Insulation for the steam vessel of a laboratory autoclave, whose 3 kW heater must bring it from 15 to 121 °C within 40 minutes.

All heights are measured down from the underside of the vessel's flange; angles run anticlockwise from the right, seen from above.

- The shell is 354 mm outside, down to 430 mm. A dished head follows, with its lowest point at 520 mm. Heater, drain, float switch, overheat cut-out (with manual reset) and the vessel's earth wire are connected there from below and must stay within reach.
- Sockets stand out to radius 191 mm, and fittings are screwed into them afterwards: 20 mm in diameter at 340°, 38 mm down, and at 135° and 180°, 383 mm down; 28 mm at 135°, 38 mm down.
- The wrapped vessel is lowered through a 386 mm hole in the cabinet's top, which ends 6 mm below the flange.
- Surface up to 134 °C, for years.
- 2,000 sets a year.

Glass-fibre needle felt stands 134 °C and bends round the shell. It is cut flat on a steel-rule die, as a strip of about 1,144 x 485 mm with its four holes, then wrapped and glued with heat-proof silicone.

Thickness is a compromise. At 10 mm the outside is 374 mm, which passes the cabinet's hole with 6 mm all round and leaves the sockets 4 mm proud for their fittings. Felt of 16 mm would bury them and jam in the hole. With a conductivity of about 0.04 W/m·K, the loss at 121 °C is some 0.04 x 0.55 m² x 106 K / 0.01 m = 233 W, small beside 3 kW.

The holes leave 3 mm round each socket, since a wrapped strip never lands exactly.

The jacket starts 8 mm below the flange and hangs 63 mm past the shell as a skirt, which holds warm air round the head. It ends 27 mm above the head's lowest point, so the connections below stay open.

The model, in build123d:

```python
"""Jacket, upright, with its lower end on z = 0, which is 493 mm below the flange's underside.

JACKET_Z and the heights of the ports are measured up from the floor, where the flange's underside is at 803.
"""

from math import cos, radians, sin
from build123d import *

BORE = 350
WALL = 2
SOCKET_D = 20
RELIEF_SOCKET_D = 28
GAUGE_PORT, SENSOR_PORT, EXHAUST_PORT, RELIEF_PORT = (340, 765), (135, 420), (180, 420), (135, 765)  # angle, height
JACKET_Z, JACKET_H, JACKET_T, JACKET_PLAY = 310, 485, 10, 6  # it hangs on as a skirt round the bottom
CUT = Mode.SUBTRACT
Z = Vector(0, 0, 1)


def polar(r, angle, z=0):
    return Vector(r * cos(radians(angle)), r * sin(radians(angle)), z)


def ring(outer, inner, height):
    with BuildPart() as part:
        with BuildSketch():
            Circle(outer / 2)
            Circle(inner / 2, mode=CUT)
        extrude(amount=height)
    return part.part


SHELL_PORTS = [(GAUGE_PORT, SOCKET_D), (SENSOR_PORT, SOCKET_D), (EXHAUST_PORT, SOCKET_D), (RELIEF_PORT, RELIEF_SOCKET_D)]

with BuildPart() as part:
    add(ring(BORE + 2 * WALL + 2 * JACKET_T, BORE + 2 * WALL, JACKET_H))
    for (angle, z), d in SHELL_PORTS:
        for flare in (0.9, 1.1):  # a hole of the flat strip widens outward as it is wrapped
            with BuildSketch(Plane(polar(flare * (BORE / 2 + WALL + JACKET_T / 2), angle, z - JACKET_Z), Z, polar(1, angle))):
                Ellipse((d + JACKET_PLAY) / 2, flare * (d + JACKET_PLAY) / 2)
        loft(mode=CUT)

result = part.part
```
